A small three-phase generator gives a motor drive its speed voltage: 40 V per phase at 2,000 rpm. This is the sheet from which its stator core is stacked, 10 mm long.

- Rotor: six-pole ring magnet, 43 mm across, about 0.74 T in the gap.
- Winding: three coils of 200 turns in each phase, 0.28 mm wire, with 0.2 mm slot liners. Winding heads must stay within 35 mm radius.
- Carrier: 80.2 mm bore, with a groove 4.76 mm wide to 42.08 mm radius, at 90° from the datum axis through the centre. The groove sets the core's angle.
- Flux alternates at 100 Hz.
- Bonded in; dry, about 100 °C.
- 60,000 a year, for 3,000 motors.

At 60,000 a year a progressive die is the natural process, and M400-50A at 0.5 mm keeps eddy losses small at 100 Hz. Twenty sheets make the 10 mm core.

Six poles and three phases need 18 slots at one slot per pole and phase, so each slot holds 200 wires: 12 mm² of copper in about 50 mm². The slots widen from 4.6 to 7.6 mm between 24 and 33 mm radius, which keeps the teeth nearly parallel at about 3.9 mm. A tooth gathers flux from 7.7 mm of bore, so it sees 0.74 x 7.7 / 3.9 = 1.5 T.

The bore is 44 mm, for a 0.5 mm air gap. Slot mouths are 2 mm wide, so the wires can be fed in.

A round-ended nose, 4.6 mm wide, stands 2 mm beyond the 80 mm rim. It lies on a tooth's centre line, between two slots, and fixes the core's angle in the carrier.

The part in FreeCAD (millimetres):

```python
"""Tacho lamination."""

import FreeCAD as App
import Part
from FreeCAD import Vector
from math import cos, radians, sin

SHEET_T = 0.5
TACHO_D = 80
TACHO_BORE_D = 44
TACHO_SLOTS = 18
TACHO_SLOT = (2, 23, 24, 4.6, 33, 7.6)  # mouth, neck r, top r, top width, end r, end width
NOSE_W = 4.6
NOSE_R = 42
NOSE_ANGLE = 90


def polar(radius, angle):
    return radius * cos(radians(angle)), radius * sin(radians(angle))


def both_sides(side):
    return [(x, -y) for x, y in side] + side[::-1]


def winding_slot(mouth, neck_r, top_r, top_w, end_r, end_w, start_r):
    """A half-closed winding slot along +x."""
    points = both_sides([(start_r, mouth / 2), (neck_r, mouth / 2), (top_r, top_w / 2), (end_r, end_w / 2)])
    outline = Part.makePolygon([Vector(x, y, 0) for x, y in points + points[:1]])
    slot = Part.Face(outline).extrude(Vector(0, 0, SHEET_T))
    corners = [
        e for e in slot.Edges
        if abs(e.CenterOfMass.x - end_r) < 0.01 and abs(abs(e.CenterOfMass.y) - end_w / 2) < 0.01
    ]
    return slot.makeFillet(0.4 * end_w, corners)


TACHO_SLOT_ANGLES = [k * 360 / TACHO_SLOTS for k in range(TACHO_SLOTS)]


def tacho_blank(diameter=TACHO_D):
    """The stack's rim, with the nose that clocks it."""
    disc = Part.makeCylinder(diameter / 2, SHEET_T)
    # the seam goes under the nose
    disc.rotate(Vector(0, 0, 0), Vector(0, 0, 1), NOSE_ANGLE)
    # only the round end of the nose stands out of the rim
    nose = Part.makeCylinder(NOSE_W / 2, SHEET_T, Vector(*polar(NOSE_R - NOSE_W / 2, NOSE_ANGLE), 0))
    return disc.fuse(nose).removeSplitter()


lamination = tacho_blank().cut(Part.makeCylinder(TACHO_BORE_D / 2, SHEET_T))
slot = winding_slot(*TACHO_SLOT, TACHO_BORE_D / 2 - 1)
lamination = lamination.cut([slot.rotated(Vector(0, 0, 0), Vector(0, 0, 1), a) for a in TACHO_SLOT_ANGLES])

result = lamination.removeSplitter()
Part.show(result)
```
